Needed: the hinge pin on which a prosthetic hand tilts at the wrist, 250 a year. It must go in from one side and come out again for service, with an ordinary screwdriver.

Measured along the pin from the outer face of the first lug, it passes a lug with a 3 mm reamed hole (0 to 2.4 mm), a fixed ear bored 3.03 mm (2.6 to 5.5), the hand's middle block, reamed 3 mm (5.7 to 18.3), a second ear like the first (18.5 to 21.4), and a last lug tapped M3 (21.6 to 24). Lugs and block move together; the ears stand still. The pin turns with the lugs and is secured there with thread locker.

The ears pull against block and lugs with 5 kN at worst. There are 4.5 mm of room beyond either lug, and 3.3 mm from the axis up to the hand. Sweat can get in.

One headed screw with a plain shank does the work of pin and fastener. It is turned from 42CrMo4 and nickel-plated against sweat. The shank is 2.97 mm, which leaves 0.03 mm in the reamed holes and 0.06 mm in the ears, where it turns.

The 5 kN crosses the pin in four planes. The thread starts at 21.4 mm, right at the second ear's outer face, so three planes lie on the full shank and the last on the thread's core: 5000 / (3 × 6.9 + 4.5) = 200 MPa. Starting the thread any earlier would put it inside the ear's bearing.

The head is 5.2 mm across and 4 mm high, inside the room on both counts. A slot 1.2 mm wide and deep takes the screwdriver. The tip is tapered over 0.4 mm to find the holes in line, and stands 2.8 mm out of the last lug.

The part in CadQuery (millimetres):

```python
"""Wrist pin. The head bears on the first lug's outer face at z = 0 and the shank points down, so distances along the pin are negative z."""

import cadquery as cq

PLAY = 0.03
PIN_D = 3

PIN_THREAD, SLOT_W, SLOT_DEPTH = (-26.8, -21.4), 1.2, 1.2
WRIST_PIN_PROFILE = [(0, PIN_THREAD[0]), (1.1, PIN_THREAD[0]), ((PIN_D - PLAY) / 2, PIN_THREAD[0] + 0.4), ((PIN_D - PLAY) / 2, 0), (2.6, 0), (2.6, 3.3), (1.9, 4), (0, 4)]

top = WRIST_PIN_PROFILE[-1][1]
screw = cq.Workplane("XZ").polyline(WRIST_PIN_PROFILE).close().revolve(360, (0, 0, 0), (0, 1, 0))
slot = cq.Workplane("XY", origin=(0, 0, top)).rect(10, SLOT_W).extrude(-SLOT_DEPTH)

result = screw.cut(slot)
```
